Please draw the pin that holds a rod end in an aluminium fork, on a slider of a robotic hand.

The fork is 8.4 mm wide over all and its gap 5.7 mm, which leaves two cheeks of 1.35 mm. Both have reamed 2 mm holes, chamfered 0.3 mm on the outside. In the gap sits the rod end's ball, 5.6 mm wide with a 2 mm bore.

The pin must slip through the far cheek and the ball by hand and still be unable to work out. There is no room for clips, and nothing may stand out beyond the fork. The rod pulls or pushes with up to 130 N, many times an hour. 100 pins a year; the air is dry, but hands touch everything.

One diameter can't both slip and hold, so the pin is stepped. It is turned from stainless 303 and ground.

Most of its length is 1.97 mm and slides through cheek and ball. The last 1.2 mm are 2.02 mm and press into the nearer cheek with 0.02 mm of interference. Only that short head needs force, and only in its final millimetre of travel.

At 8.2 mm long, it ends 0.1 mm inside the fork on each side. Chamfers of 0.15 mm at both ends help it start.

The 130 N are sheared across two sections of 3.05 mm², which gives 21 MPa. If the ball only spread the load evenly and didn't stiffen the pin, bending would come to about 138 N mm / 0.75 mm³ = 184 MPa. The cold-drawn bar yields at 400 MPa, so 2 mm is enough.

The part in CadQuery (millimetres):

```python
"""Rear pin."""

import cadquery as cq

KNUCKLE_PIN_D = 3
PIN_D = 2
PIN_PLAY, PRESS_FIT = 0.03, 0.02  # pins and shafts are ground under size, to run in bronze and slip through the rod ends' balls; their heads are ground over size
PINS = {  # size, length, and length of the head that is pressed into the fork's nearer cheek
    "Crank pin": (PIN_D, 5.4, 1.3), "Clevis pin": (PIN_D, 4.6, 1.2), "End pin": (PIN_D, 7.4, 2.2), "Rear pin": (PIN_D, 8.2, 1.2), "Long pin": (PIN_D, 11, 2), "Knuckle pin": (KNUCKLE_PIN_D, 4.9, 2.3)}


def turned(*points):
    """Revolves a half section of (diameter, z) about the z axis."""
    return cq.Workplane("XZ").polyline([(d / 2, z) for d, z in points]).close().revolve(360, (0, 0), (0, 1))


def pin_outline(size, length, head, end=0.15, bore=0):
    """The half section of a stepped pin, with its head toward +z."""
    d, over, half = size - PIN_PLAY, size + PRESS_FIT, length / 2
    return (bore, -half), (d - 2 * end, -half), (d, end - half), (d, half - head), (over, half - head), (over, half - end), (over - 2 * end, half), (bore, half)


name = "Rear pin"

result = turned(*pin_outline(*PINS[name]))
```
